Two people lift a 46 kg drone by a pair of grips on its flat aluminium deck, one on each side. Design the grip. The deck offers four M4 holes for each, at ±20 mm across and ±81 mm along from the grip's centre. Each carries 226 N at rest, and 500 N when the aircraft is jerked off the ground. A gloved hand needs an opening at least 100 mm long and 45 mm high. It stays outdoors in sun, rain and spray. The yearly need is 10,000.

I mould the grip in PA6-GF30 as an arch, hollow from below, with a 2.5 mm wall. A solid bar of this size would sink and take long to cool. The core that hollows it also forms the hand hole, so no slide is needed.

The opening is 50.6 mm high and 110 mm long under the bar, which takes a glove. The bar is a channel 25 mm deep and about 26 mm wide, or 37 mm over the lips along its lower edges. With 500 N in the middle of a simple 110 mm span, the moment is 500 × 110 / 4 = 13.8 N m. With the lips, the section's 16,000 mm⁴ brings that to about 12 MPa at the lower edges, low for this nylon even when damp.

The outer edges are rounded to 5 mm for the hand. The fingers, though, lift on the channel's two lower edges, where a bare wall is sharp and only 2.5 mm wide. Under a 90 mm hand that is 450 mm², which presses at 0.5 MPa at rest and 1.1 MPa in a jerk, and hurts even through a glove. So each of these edges has a lip, 7.5 mm wide and 3 mm thick, that reaches 5 mm outward and has its underside rounded to 1.5 mm. That triples the bearing width, and the fingers feel 0.17 MPa at rest and 0.37 MPa in a jerk. The lips hang 1.4 mm below the wall, which keeps its sharp inner edge off the fingers. They follow the 90 mm of the opening's top that are level and stop at its rounded corners, so the core still draws straight down and no slide is needed. Each end stands on a foot 51 mm wide and 4 mm thick, so the screws sit outside the arch where a driver reaches them.

The part in build123d (millimetres):

```python
"""Carrying handle."""

import math
from functools import cache
from build123d import *

def tan(angle):
    return math.tan(math.radians(angle))


def four(u, v, about=(0, 0)):
    return [(about[0] + i * u, about[1] + j * v) for i in (-1, 1) for j in (-1, 1)]


def both_u(half):
    """The corners of one half, and their mirror images across the v axis."""
    return [*half, *[(-c[0], *c[1:]) for c in reversed(half) if c[0]]]


def rect(u0, u1, v0, v1, radius=0):
    return [(u, v, radius) if radius else (u, v) for u, v in ((u0, v0), (u1, v0), (u1, v1), (u0, v1))]


def centred(width, height, radius=0, about=(0, 0)):
    return rect(about[0] - width / 2, about[0] + width / 2, about[1] - height / 2, about[1] + height / 2, radius)


DRAFT = 1.0  # moulded plastics
WALL = 2.5
CLEAR = {3: 3.4, 4: 4.5, 5: 5.5, 6: 6.6, 8: 8.5}  # ISO 273 clearance holes
HANDLE_W = 30
HANDLE_SCREWS = four(20, 81)
HANDLE_SIDE = [(-98, 0), (100, 0), (66, 76, 18), (-88, 76, 16)]
HANDLE_GRIP = [(-68, -1), (66, -1), (48, 52, 12), (-62, 52, 12)]
HANDLE_LIP, HANDLE_LIP_AT = (7.5, 90, 3), (14.95, -6, 50.6)  # width, length and thickness; the middle of its underside
SIDE, REAR = Plane.YZ, Plane.XZ  # sketches in (y, z) that face +x, and in (x, z) that face -y
CUT, KEEP = Mode.SUBTRACT, Mode.INTERSECT


def corner_arcs(corners):
    """For each corner (u, v) or (u, v, radius): where its rounding starts, its middle, its end and its centre."""
    arcs = []
    for before, corner, after in zip([corners[-1], *corners[:-1]], corners, [*corners[1:], corners[0]]):
        p = Vector(*corner[:2])
        if len(corner) < 3 or not corner[2]:
            arcs.append((p, None, p, None))
            continue
        a, b = (Vector(*before[:2]) - p).normalized(), (Vector(*after[:2]) - p).normalized()
        half, radius, inward = math.acos(a.dot(b)) / 2, corner[2], (a + b).normalized()
        centre = p + inward * (radius / math.sin(half))
        arcs.append((p + a * (radius / math.tan(half)), centre - inward * radius, p + b * (radius / math.tan(half)), centre))
    return arcs


def inset(corners, by):
    """The same outline, a wall's thickness further in."""
    points = [Vector(*c[:2]) for c in corners]
    sense = math.copysign(1, sum(a.cross(b).Z for a, b in zip(points, points[1:] + points[:1])))
    moved = []
    for before, p, after, corner in zip(points[-1:] + points[:-1], points, points[1:] + points[:1], corners):
        a, b = (p - before).normalized(), (after - p).normalized()
        q = p + Vector(-a.Y - b.Y, a.X + b.X) * (sense * by / (1 + a.dot(b)))
        moved.append((q.X, q.Y, *[max(r - by * math.copysign(1, a.cross(b).Z * sense), 0.5) for r in corner[2:]]))
    return moved


def outline(corners, plane=Plane.XY):
    """A closed sketch through corners (u, v) or (u, v, radius)."""
    arcs = corner_arcs(corners)
    with BuildSketch(plane) as sketch:
        with BuildLine():
            for (start, middle, end, _), following in zip(arcs, arcs[1:] + arcs[:1]):
                if middle is not None:
                    ThreePointArc(start, middle, end)
                if (following[0] - end).length > 1e-6:
                    Line(end, following[0])
        make_face()
    return sketch.sketch


def pad(corners, start, end, draft=0, plane=Plane.XY, mode=Mode.ADD):
    """Extrudes an outline from one level of the plane to another; with draft it narrows toward the end."""
    sketch = outline(corners, plane.offset(start))
    if draft:
        loft([sketch, outline(inset(corners, abs(end - start) * tan(draft)), plane.offset(end))], ruled=True, mode=mode)
    else:
        extrude(sketch, end - start, dir=plane.z_dir, mode=mode)


def bosses(centres, diameter, start, end, draft=0, plane=Plane.XY, mode=Mode.ADD):
    """Round bosses that have their diameter at the start and narrow toward the end."""
    length, standing = abs(end - start), (Align.CENTER, Align.CENTER, Align.MIN)
    with Locations(*[plane.location * Pos(u, v, start) * Rot(180 * (end < start), 0, 17) for u, v in centres]):
        if draft:
            Cone(diameter / 2, diameter / 2 - length * tan(draft), length, align=standing, mode=mode)
        else:
            Cylinder(diameter / 2, length, align=standing, mode=mode)


def holes(centres, diameter, start, end, draft=0, plane=Plane.XY):
    bosses(centres, diameter, start, end, draft, plane, CUT)


def handle_skin(wall=0):
    half, top = HANDLE_W / 2, HANDLE_SIDE[2][1]
    side = [(c[0], 0 if k < 2 else c[1], *c[2:]) for k, c in enumerate(inset(HANDLE_SIDE, wall))]
    with BuildPart() as part:
        extrude(outline(side, SIDE), half, both=True)
        extrude(outline(both_u([(half - wall, 0), (half - wall - (top + 4) * tan(1.5), top + 4)]), REAR), 120, both=True, mode=KEEP)
        fillet([e for e in part.edges() if e.center().Z > 1 and abs(e.center().X) > 1], 5 - wall)
    return part.part


@cache
def make_carrying_handle():
    with BuildPart() as part:
        add(handle_skin())
        for _, y in HANDLE_SCREWS[:2]:
            pad(centred(51, 16, 6, (0, y)), 0, 4, 2)
        add(handle_skin(WALL), mode=CUT)
        extrude(outline(HANDLE_GRIP, SIDE), HANDLE_W, both=True, mode=CUT)
        (width, length, thick), (x, y, z) = HANDLE_LIP, HANDLE_LIP_AT
        for side in (-1, 1):  # the fingers lift on these lips
            with BuildPart() as lip:
                pad(centred(width, length, 3, (side * x, y)), z, z + thick)
                fillet(lip.edges().group_by(Axis.Z)[0], 1.5)
                fillet(lip.edges().group_by(Axis.Z)[-1], 1)
        holes(HANDLE_SCREWS, CLEAR[4] + 0.1, 4, 0, DRAFT)
    return part.part


result = make_carrying_handle()
```
